This piece closes the top of a 219 x 6 mm column tube and is the seat for a fixed spindle. Take its top face as the datum.

A 5 mm brake disc lies on that face and the spindle's 22 mm flange on the disc. Eight M16 x 50 screws come down through both on a 165 mm circle, the first at 22.5 degrees. The spindle's spigot, 59.95 mm across, reaches 7 mm below the datum and must be centred there. A 12 mm hose passes up the middle.

The joint carries 6.5 kN m of bending from any direction. A brake caliper sweeps round below the disc, outside a radius of 235 mm, so stay inside that. We need 150 a year.

The worst screw sees 4 x 6,500 / (8 x 0.165) = 20 kN of pull, so the cap needs full threads and enough thickness to carry that pull out to the tube wall.

Under flange and disc, 23 mm of each screw is left. I make the cap 24 mm thick and tap it right through, which gives 1.4 diameters of engagement and no blind holes.

It is turned from a slice of S355 bar: 250 mm outside, with a 60 mm bore that centres the spigot and passes the hose. The rim stands 15.5 mm beyond the tube, a ledge for the outside weld, and stays well clear of the caliper. The top face and the bore are first turned with 1 mm to spare. They are finished, and the holes are tapped, after welding, so its heat cannot dome the seat, close the bore on the spigot or pull the screw circle out of place.

CAD program (build123d, mm):

```python
"""Column cap. Its underside is z = 0; the datum, its top face, is z = 24."""

import math
from collections import namedtuple
from build123d import *

G18, G14, G38, G12, G34 = (9.73, 0.907), (13.16, 1.337), (16.66, 1.337), (20.96, 1.814), (26.44, 1.814)  # ISO 228 pipe threads
Taper = namedtuple("Taper", "code bore od width cone cup roller rollers angle lean apex middle grams")  # ISO 355
Slew = namedtuple("Slew", "lower upper hub_d hub_h land flange_d flange_t circle screws screw pitch nut_d nut_h tab_w tab_t disc_d")  # tab washers to DIN 5406
MAIN_LOWER, MAIN_UPPER = Taper(32920, 100, 140, 25, 25, 20, 9.5, 34, 12.4, 11.5, -285.7, 303.5, 1150), Taper(30216, 80, 140, 28.25, 26, 22, 14.1, 21, 16, 14.2, -203, 224.3, 1600)
MAIN = Slew(MAIN_LOWER, MAIN_UPPER, 165, 300, 115, 200, 22, 165, 8, 16, 2, 105, 15, 10, 1.75, 560)
SPIGOT_D = 60
PAD_T = 24
COLUMN_CAP = 250
FOOT = (Align.CENTER, Align.CENTER, Align.MIN)
X, Y, Z = Vector(1, 0, 0), Vector(0, 1, 0), Vector(0, 0, 1)


def at(x=0, y=0, z=0, up=Z, along=None):
    """A place whose z points up and whose x points along."""
    return Plane((x, y, z), along or (Y if abs(up.X) > 0.9 else X), up).location


def polar(radius, angle):
    return radius * math.cos(math.radians(angle)), radius * math.sin(math.radians(angle))


def bolt_circle(diameter, count):
    return [polar(diameter / 2, 360 * (k + 0.5) / count) for k in range(count)]


def turned(profile, fillets=()):
    """A round piece about z from its (diameter, z) corners; a third number chamfers that corner. Fillets are (diameter, z, radius)."""
    points = []
    for k, corner in enumerate(profile):
        here, ends = Vector(corner[0] / 2, corner[1]), [Vector(p[0] / 2, p[1]) for p in (profile[k - 1], profile[(k + 1) % len(profile)])]
        points += [here + (end - here).normalized() * corner[2] for end in ends] if len(corner) > 2 else [here]
    with BuildPart() as part:
        with BuildSketch(Plane.XZ) as section:
            Polygon(*[(p.X, p.Y) for p in points], align=None)
            for d, z, radius in fillets:
                fillet(section.vertices().sort_by_distance((d / 2, z))[0], radius)
        revolve(axis=Axis.Z)
    return part.part


def ring(od, bore, height, edge=0):
    broken = (edge,) if edge else ()
    return turned([(bore, 0, *broken), (od, 0, *broken), (od, height, *broken), (bore, height, *broken)])


PITCH = {5: 0.8, 6: 1, 8: 1.25, 10: 1.5, 12: 1.75, 16: 2, 24: 3, **dict((G18, G14, G38, G12, G34))}


def core_d(d):
    """The tap drill of a thread."""
    return {8: 6.8, 12: 10.2, G18[0]: 8.8, G14[0]: 11.8, G38[0]: 15.25, G12[0]: 19, G34[0]: 24.5}.get(d) or d - PITCH[d]


def pad_holes(slew):
    return [((x, y, PAD_T), -Z, slew.screw, PAD_T) for x, y in bolt_circle(slew.circle, slew.screws)]


blank = ring(COLUMN_CAP, SPIGOT_D, PAD_T, 1)
holes = pad_holes(MAIN)

with BuildPart() as part:
    add(blank)
    for mouth, way, d, depth, *core in holes:
        with Locations(at(*mouth, up=way)):
            Cylinder(d / 2, depth, align=FOOT, mode=Mode.SUBTRACT)
            if core:
                add(turned([(0, 0), (core_d(d), 0), (core_d(d), core[0]), (0, core[0] + 0.3 * core_d(d))]), mode=Mode.SUBTRACT)

result = part.part
```
